A monitor arm's first link turns on a 32 mm anodised post, and this liner is its bearing. It sits in the link's hub, in a bore 36.4 mm wide at the bottom that narrows 1° upward and is 34.7 mm deep. Below the hub, 4.5 mm lower, is the top face of a collar, 37.4 mm across, which carries about 110 N of arm and screen through the liner. The hub is 45 mm across. The screen bends the joint with 64 N m, and the link must not wobble. An M6 set screw in the hub's side, 21 mm above its underside, presses on the liner so that the user can set the drag. It runs dry, indoors, by hand. We need 50,000 a year.

Acetal runs dry on anodised aluminium and moulds cheaply, so this is one injection-moulded sleeve with a flange 4.5 mm thick that rests on the collar.

A 3 mm slit does two jobs. It lets the sleeve take the size of its bore, so only the wall thickness, 2.1 mm at most, sets the play; and it lets the set screw squeeze the sleeve onto the post.

The 64 N m becomes a pair of forces at the ends of the 39 mm length, about 1.6 kN each. A bore with ordinary draft would touch the post at one end only, and the link would rock. So the bore is six pads, drafted up and down by turns: three are close to the post at the bottom, three at the top, with 0.05 mm of play a side. They first bear on their ends and will bed in a little.

The flange is cored from below to keep its walls near 2 mm.

The model, in FreeCAD:

```python
"""Pole sleeve. It stands on the collar at z = 0, and the hub's underside is at z = 4.5. The pads of its bore are drafted up and down by turns, so that it fits the pole at both ends and the link doesn't rock."""

from math import radians, tan
import FreeCAD as App
import Part
from FreeCAD import Vector

DRAFT = 1
LEAN = tan(radians(DRAFT))
SKIN = 2
POLE_D = 32
BARREL_R = 22.5
FLANGE = 4.5
SEAT_PLAY, RUN_PLAY, SLEEVE_SLIT = 0.01, 0.05, 3  # a side, where a liner is seated and where it runs, and its slit
HUB_BORE, SLEEVE_H, SLEEVE_PADS, PAD_FLARE = 18.2, 34.5, 6, 0.36

ORIGIN, UP = Vector(0, 0, 0), Vector(0, 0, 1)


def face(points):
    return Part.Face(Part.makePolygon(points + points[:1]))


def turned(points):
    """An outline (r, z), revolved about z."""
    return face([Vector(r, 0, z) for r, z in points]).revolve(ORIGIN, UP, 360)


def sleeve(inner, inner_top, outer, height):
    """A flanged liner, slit so that it takes the size of its seat, its flange cored out from below."""
    rim, top = BARREL_R - 1.8, FLANGE + height
    liner = turned([(inner + 0.4, 0), (inner + 2.1, 0), (inner + 2.2, FLANGE - SKIN), (rim - 0.1, FLANGE - SKIN), (rim, 0), (BARREL_R, 0),
                    (BARREL_R - 0.1, FLANGE), (outer, FLANGE), (outer - height * LEAN, top), (inner_top, top), (inner, 0.4)])
    low, high = SLEEVE_SLIT / 2, SLEEVE_SLIT / 2 + top * LEAN
    slit = face([Vector(0, -low, 0), Vector(0, low, 0), Vector(0, high, top), Vector(0, -high, top)])
    return liner.cut(slit.extrude(Vector(2 * BARREL_R, 0, 0)))


bore, span = POLE_D / 2 + RUN_PLAY, 360 / SLEEVE_PADS
radii = (bore, bore + PAD_FLARE)
result = sleeve(bore - 0.1, bore - 0.1, HUB_BORE - SEAT_PLAY, SLEEVE_H)
for k in range(SLEEVE_PADS):
    r_bottom, r_top = radii[::(-1) ** k]
    sector = Part.makeCone(r_bottom, r_top, FLANGE + SLEEVE_H, ORIGIN, UP, span)
    sector.rotate(ORIGIN, UP, k * span - span / 2)
    result = result.cut(sector)

Part.show(result)
```
